A legged robot also rolls indoors on six small wheels, each screwed straight to a servo horn. Six a year. Datum: the horn's outer face, on the axis.
- Horn: 24 mm across and 3 mm thick, with a 7.8 mm pilot standing 1.2 mm proud and a screw head in its middle. Two M3 threads, 17 mm apart; the screws are M3 × 6.
- Tyre: a rubber O-ring, 36 mm bore and 3.5 mm cord, stretched on by hand.
- The servo's frame reaches 19 mm from the axis, and the tyre must reach further.
- When the robot stands on its feet, the axis is 36 mm above the floor, and the wheel must stay 10 mm clear.
- Radial load 8 N; stall torque 0.4 N m.
- The servo turns at 315°/s unloaded; the robot should roll at 5 m a minute.

The tyre's radius must lie between 19 mm for the frame and 26 mm for the floor. The ring in its groove reaches 22 mm, which is 7 m a minute at the servo's free speed.

The wheel is turned from acetal, 40 mm across and 6 mm wide. A round groove 1.5 mm deep seats the ring on 37 mm, so it stays stretched by about 3 % and grips.

Both sides are dished 1.5 mm deep over 30 mm, which leaves a 3 mm web and a full-width rim. The inner dish takes half the horn's thickness and brings the wheel closer to the servo's bearings. With a 3 mm web, an M3 × 6 screw fills the horn's 3 mm thread.

An 8 mm bore centres on the pilot and clears the screw head. At stall the two screws carry 0.4 / 0.017 = 24 N each. Their 3.1 mm holes are drilled in a jig.

The part in FreeCAD (millimetres):

```python
"""Wheel. A disc dished on both sides, with a round groove for the tyre; the horn bears on z = 0."""

import FreeCAD as App
import Part
from FreeCAD import Vector

HORN_PITCH = 17
HORN_HOLES = [(HORN_PITCH / 2, 0), (-HORN_PITCH / 2, 0)]
PILOT_HOLE = 8  # takes the horn's pilot and clears its centre screw
HORN_CLEAR = 3.1  # close on the M3 screws
LEAD_IN = 0.4
TYRE_CORD = 3.5
TYRE_SEAT = 37  # stretches the ring
WHEEL_D = 40
WHEEL_W = 6
WHEEL_WEB = 3
WHEEL_DISH_D = 30
WHEEL_DISH = (WHEEL_W - WHEEL_WEB) / 2


def horn_seat():
    """Pilot hole and two screw holes for a round servo horn."""
    seat = [Part.makeCylinder(PILOT_HOLE / 2, WHEEL_WEB)]
    for x, y in HORN_HOLES:
        seat.append(Part.makeCylinder(HORN_CLEAR / 2, WHEEL_WEB, Vector(x, y, 0)))
    return seat


seat = horn_seat()
wheel = Part.makeCylinder(WHEEL_D / 2, WHEEL_W, Vector(0, 0, -WHEEL_DISH))
wheel = wheel.cut(Part.makeTorus((TYRE_SEAT + TYRE_CORD) / 2, TYRE_CORD / 2, Vector(0, 0, WHEEL_WEB / 2)))
for z in (WHEEL_WEB, -WHEEL_DISH):
    wheel = wheel.cut(Part.makeCylinder(WHEEL_DISH_D / 2, WHEEL_DISH, Vector(0, 0, z)))
for hole in seat:
    wheel = wheel.cut(hole)
pilot_edge = [
    e for e in wheel.Edges
    if isinstance(e.Curve, Part.Circle)
    and abs(e.Curve.Radius - PILOT_HOLE / 2) < 0.01
    and abs(e.Curve.Center.z) < 0.1
]
wheel = wheel.makeChamfer(LEAD_IN, pilot_edge)

result = wheel
Part.show(result)
```
